This is the light plate of a gym machine's weight stack, 2.25 kg within 5%. It slides on two upright rods of 19.05 mm, 100 mm apart, in snap-in plastic bushes that need 23 mm holes and a grip of 23.5 mm. Their 27 mm flanges stand 1 mm proud on top, and their barbs spread below. Midway between the rods hangs a 22.2 mm stem, cross drilled every 27.6 mm. Each hole is 6.8 mm above the underside of its plate, paint included. A 9.5 mm selector pin, 125 mm long under its knob, enters from the user's side, passes through the stem and lifts this plate and all above it. Plates lie directly on each other and are dropped often. Nine in a machine make 3,600 a year.

Grey iron, sand cast, is the cheap way to buy mass. A block of 150 x 91 x 27.5 mm weighs 2.31 kg after its holes. Thickness matters most: with paint it must match the stem's 27.6 mm pitch, so both faces are machined.

The pin's groove runs right through the underside, because the pin is 34 mm longer than the plate is deep. It is 12.7 mm wide and 13 mm high with a round roof, which leaves 1.4 mm above the pin. A trough 1 mm deep along the top centres a pin that slides in over it.

The stem gets a 25 mm hole. Each 23 mm bush hole opens below into a recess, 28 mm wide and 4 mm deep. This leaves the 23.5 mm grip, and makes room for the barbs and for the flange of the bush underneath. Draft of 1.5 degrees frees the pattern, and 3 mm rounding protects the top edges.

The model, in OpenSCAD:

```openscad
// Small plate.

$fn = 96;

INCH = 25.4;
ROD_GAP = 100;
WEIGHT_T = 27.5;
WEIGHT_EDGE = 3;
DRAFT = 1.5;
SMALL = [150, 91, WEIGHT_T, 8];
GROOVE_W = 0.5 * INCH;
GROOVE_H = 13;
TROUGH = 1;
BUSH_HOLE = 23;
LIP_HOLE = 28;
LIP_DEEP = 4;
STEM_HOLE = 25;

eps = 0.01;

// Extrudes a profile along y, for holes at height z.
module across(z, length) {
    translate([0, 0, z])
        rotate([90, 0, 0])
            linear_extrude(length, center = true)
                children();
}

// Drafted corner post with a rounded top edge.
module weight_corner(height, corner) {
    steps = 24;
    edge_z = height - WEIGHT_EDGE;
    edge_r = corner - edge_z * tan(DRAFT) - WEIGHT_EDGE / cos(DRAFT);
    edge = [
        for (i = [0 : steps])
            let (a = DRAFT + (90 - DRAFT) * i / steps)
                [edge_r + WEIGHT_EDGE * cos(a), edge_z + WEIGHT_EDGE * sin(a)]
    ];
    rotate_extrude()
        polygon(concat([[0, 0], [corner, 0]], edge, [[0, height]]));
}

module weight_block(width, depth, height, corner) {
    hull()
        for (x = [-1, 1], y = [-1, 1])
            translate([x * (width / 2 - corner), y * (depth / 2 - corner), 0])
                weight_corner(height, corner);
}

// Their recesses take the bushes' barbs, and the flanges of the bushes below.
module rod_holes(height) {
    for (x = [-ROD_GAP / 2, ROD_GAP / 2])
        translate([x, 0, -eps]) {
            cylinder(d = BUSH_HOLE, h = height + 2 * eps);
            cylinder(d = LIP_HOLE, h = LIP_DEEP + eps);
        }
}

module weight(size) {
    difference() {
        weight_block(size[0], size[1], size[2], size[3]);
        rod_holes(WEIGHT_T);
        translate([0, 0, -eps])
            cylinder(d = STEM_HOLE, h = WEIGHT_T + 2 * eps);
        // The pin's groove runs through a small plate
        across(0, 2 * size[1])
            hull()
                for (y = [-1, 1])
                    translate([0, y * (GROOVE_H - GROOVE_W / 2)])
                        circle(d = GROOVE_W);
    }
}

module trough() {
    across(WEIGHT_T + GROOVE_W / 2 - TROUGH, 2 * SMALL[1])
        circle(d = GROOVE_W);
}

difference() {
    weight(SMALL);
    trough();
}
```
